A servo motor's rotor has two rings of magnets, end to end on one shaft. This core carries one ring. We want a single part for both, 40,000 a year in all.

Each ring has eight bought arc magnets, 40 mm long, with an inner radius of 24.8 mm and an arc of 41°. They are bonded on and then banded. The two rings must stand 7.5° apart round the shaft, to cancel cogging.

The shaft's seat is 24.035 mm across and 80 mm long for the pair. One key, 6 mm wide, runs under both cores, with its top 14.5 mm from the axis.

Each core passes on 9 N m at peak and closes the magnets' flux. The fitter has to see which way round it goes.

The field in a rotor like this hardly changes, so the core can be solid. Pressed and sintered iron gives the outline and keyway without cutting, and only the bore is finished.

The core is 40 mm long and 49.6 mm across. Its bore is 24 mm, so it shrinks onto the seat by 0.035 mm, and needs to be more than 120 K warmer than the shaft to go on. The keyway is 6.05 mm wide and reaches 14.8 mm from the axis, 0.3 mm above the key. That leaves 10 mm of iron under the magnets.

Eight ribs, 1.6 mm wide and 0.8 mm high, space the magnets. The gap between two of them is 1.7 mm.

The poles lie 3.75° beside the keyway. Turned end for end, the second core lies 3.75° the other way, which gives the 7.5°. A dimple marks the face that looks outward.

The part in build123d (millimetres):

```python
"""Rotor core."""

from build123d import *

STATOR_BORE = 58
STACK_L = 80
POLES = 8
MAGNET_T = 3.5
STAGGER = 7.5
AIR_GAP = 0.5
WRAP_T = 0.2
ROTOR_R = STATOR_BORE / 2 - AIR_GAP - WRAP_T
CORE_R = ROTOR_R - MAGNET_T
CORE_SEAT = 24
CORE_KEYWAY = (6.05, 14.8)


def outline(points, plane=Plane.XY, radius=0):
    """A closed polygon on a plane, with its corners rounded if a radius is given."""
    with BuildSketch(plane) as sketch:
        Polygon(*points, align=None)
        if radius:
            fillet(sketch.vertices(), radius)
    return sketch.sketch


def section(points):
    """Half a section of a round piece, as (radius, z)."""
    return outline(points, Plane.XZ)


def pad(plane, at, width, height, radius=0):
    """A rectangle about a point of a plane."""
    x, y, w, h = *at, width / 2, height / 2
    return outline([(x - w, y - h), (x + w, y - h), (x + w, y + h), (x - w, y + h)], plane, radius)


def discs(plane, places, d):
    with BuildSketch(plane) as sketch:
        with Locations(*places):
            Circle(d / 2)
    return sketch.sketch


def core_outline():
    """A round with a low rib between each two magnets; the poles lie half the stagger beside the keyway."""
    with BuildSketch() as sketch:
        Circle(CORE_R)
        with PolarLocations(CORE_R, POLES, 180 / POLES - STAGGER / 2):
            Rectangle(1.6, 1.6)
    return sketch.sketch


def core_keyway():
    return pad(Plane.XY, (CORE_KEYWAY[1] / 2, 0), CORE_KEYWAY[1], CORE_KEYWAY[0], 0.3)


def seat_bore(d, length):
    return [(d / 2 + 0.5, 0), (d / 2, 0.5), (d / 2, length)]


CORE_MARK = (19, 3, 0.4)  # a dimple in the face that looks outward: from the axis, across, deep


def core_mark():
    with BuildPart() as part:
        extrude(discs(Plane.XY, [(CORE_MARK[0], 0)], CORE_MARK[1]), CORE_MARK[2], taper=30)
    return part.part


# The second core goes on the key the other way round, which staggers the two
r, length = CORE_SEAT / 2, STACK_L / 2
with BuildPart() as part:
    extrude(core_outline(), length)
    revolve(section([(0, 0), *seat_bore(CORE_SEAT, length - 0.5), (r + 0.5, length), (0, length)]), Axis.Z, mode=Mode.SUBTRACT)
    extrude(core_keyway(), length, dir=(0, 0, 1), mode=Mode.SUBTRACT)
    add(core_mark(), mode=Mode.SUBTRACT)

result = part.part
```
